Two of these plates, 30 mm apart, hold an inversion table's ankle lever in the position the user chooses.

Datum: the lever's pivot; x toward the bed's head, y to the front, in mm.
- M8 bolts: pivot (0, 0); lever stop (−2, −25.4); fixings to a 30 mm square arm at (−32, −82.9) and (−41.3, −48.1).
- The lever carries a 6 mm hardened cross pin, 36 mm headward of the pivot and 37 mm up the lever. A spring presses it down the lever; it can lift 8 mm.
- The instep cups turn on a rod across the lever, 68 mm from the pivot, square to the lever on its headward side. Their hubs, 30.4 mm across, swing past the plates' edges as the lever goes from 30° footward to 39° headward.
- Six locked positions 9° apart, with the lever leaning from 9° footward to 36° headward. Shutting must click through; load must never free the pin.
- Loads per pair: 1,440 N on the pin, and 1,335 N headward, up to 11 mm in front of the pivot. Overloads reach four times that.
- 20,000 a year.

A ratchet does what is asked: sloped tooth backs let the pin click over as the lever shuts, and steep flanks hold it. The flanks are undercut by 4°, so load on them draws the pin in. At the pin's radius of 52 mm, 9° gives a pitch of 8 mm, enough for a 6 mm pin. The sector's rim, at a radius of 51.4 mm, clears the cups' hubs by 68 − 15.2 − 51.4 = 1.4 mm.

The plate is 3 mm thick. On one tooth, 720 N from a pin of 3 mm radius makes a contact pressure of 0.418·√(720 × 206,000/(3 × 3)) ≈ 1,700 MPa, which would dent mild steel. So it is C45, hardened to 42 HRC.

The toothed sector stands on a neck 28 mm wide. The user's load bends that with 667 N × 88 mm = 59 Nm, or 150 MPa. At four times that, mild steel would yield; the hardened neck does not.

The plate is pierced and blanked in one stroke, then hardened. Tooth roots have a radius of 1.5 mm against cracks. A 60 × 26 mm foot takes the two fixing bolts.

CAD program (FreeCAD, mm):

```python
"""Lock plate. A small ratchet sector on a neck, held by the footrest's bolts; the lock pin clicks over its teeth as the lever shuts."""

from math import cos, hypot, radians, sin, tan
import FreeCAD as App
import Part
from FreeCAD import Vector

PLATE_T = 3
M8_HOLE = 8.5
SPACER_D = 12
SLEEVE_Z = -151
BOOM = 32
FOOT_ARM_Y = -813
FOOT_ARM_ANGLE = 15
REST_AT, REST_BOLTS = 103, 36  # along the foot arm
LEVER_Y, LEVER_Z, LEVER_ANGLE = -803, 30, 18  # the pivot lies over the toes, so that opening lifts the cups off the insteps
EAR = (20, 30)
HUB_OFF = 36
OPEN, SHUT, NOTCH_STEP, NOTCHES = -48, 21, 9, range(-3, 3)  # degrees and steps that the lever shuts
NOTCH_AT, TOOTH, UNDERCUT = 37, (-4, 2.5), 4  # up the lever; root and tip of a tooth from there; degrees
PLATE_NOSE, PLATE_THROAT, PLATE_BACK = (-13, 4), -60, -18  # from the pivot: the nose, where its underside ends; degrees to the sector's end
PLATE_FOOT, PLATE_NECK = (60, 26), (28, 40)  # along and across the foot arm
LOCK_PIN = 6
LOCK_PLAY = 0.5
FOOT_BOLTS = (REST_AT - REST_BOLTS / 2, REST_AT + REST_BOLTS / 2)


def turn(x, y, angle):
    """A point turned about the pivot, counterclockwise."""
    c, s = cos(radians(angle)), sin(radians(angle))
    return x * c - y * s, x * s + y * c


LEVER_STOP = turn(0, -(EAR[1] + SPACER_D) / 2 / cos(radians(SHUT - OPEN) / 2), -LEVER_ANGLE - (OPEN + SHUT) / 2)  # the ear meets it both ways
FOOT_IN_BED = App.Placement(Vector(0, FOOT_ARM_Y, SLEEVE_Z + BOOM / 2), App.Rotation(Vector(1, 0, 0), FOOT_ARM_ANGLE))


def polar(r, angle):
    """A point at an angle from +y toward +x."""
    return r * sin(radians(angle)), r * cos(radians(angle))


def on_foot_arm(along, above):
    """A point of the foot arm, seen from the lever's pivot."""
    p = FOOT_IN_BED.multVec(Vector(0, above, along))
    return p.y - LEVER_Y, p.z - LEVER_Z


def tooth(notch):
    """Tip and root of a holding flank, seen from the lever's pivot; it is undercut, so that the load draws the lock pin in."""
    flank = HUB_OFF - (LOCK_PIN + LOCK_PLAY) / 2
    return [turn(flank + up * tan(radians(UNDERCUT)), NOTCH_AT + up, -LEVER_ANGLE - notch * NOTCH_STEP) for up in reversed(TOOTH)]


tips, roots = zip(*[tooth(notch) for notch in range(NOTCHES[0] - 1, NOTCHES[-1] + 2)])
tip_r = hypot(*tips[0])
start, toe, half = REST_AT - PLATE_FOOT[0] / 2, REST_AT + PLATE_FOOT[0] / 2, PLATE_FOOT[1] / 2
back = [polar(tip_r, 90 - PLATE_BACK), *[on_foot_arm(*p) for p in ((start, PLATE_NECK[1]), (start, -half), (toe, -half), (toe, half))]]
throat = [on_foot_arm(start + PLATE_NECK[0], half), (PLATE_NOSE[0], PLATE_THROAT)]
teeth = [p for pair in zip(tips[1:-1], roots[1:-1]) for p in pair]

outline = Part.makePolygon([Vector(x, y, 0) for x, y in [*back, *throat, PLATE_NOSE, roots[0], *teeth, tips[-1]]])
sector = Part.Arc(Vector(*tips[-1], 0), Vector(tip_r, 0, 0), Vector(*back[0], 0)).toShape()
plate = Part.Face(Part.Wire([*outline.Edges, sector])).extrude(Vector(0, 0, PLATE_T))
for points, radius in (([*back, roots[0]], 8), (throat, 4), ([PLATE_NOSE], 20), (roots[1:-1], 1.5), (tips[1:], 0.6)):
    corners = [Vector(x, y, PLATE_T / 2) for x, y in points]
    edges = [e for e in plate.Edges if any((e.CenterOfMass - corner).Length < 0.01 for corner in corners)]
    plate = plate.makeFillet(radius, edges)

holes = [
    Part.makeCylinder(M8_HOLE / 2, PLATE_T, Vector(x, y, 0))
    for x, y in [(0, 0), LEVER_STOP, *[on_foot_arm(z, 0) for z in FOOT_BOLTS]]
]
result = plate.cut(holes)
Part.show(result)
```
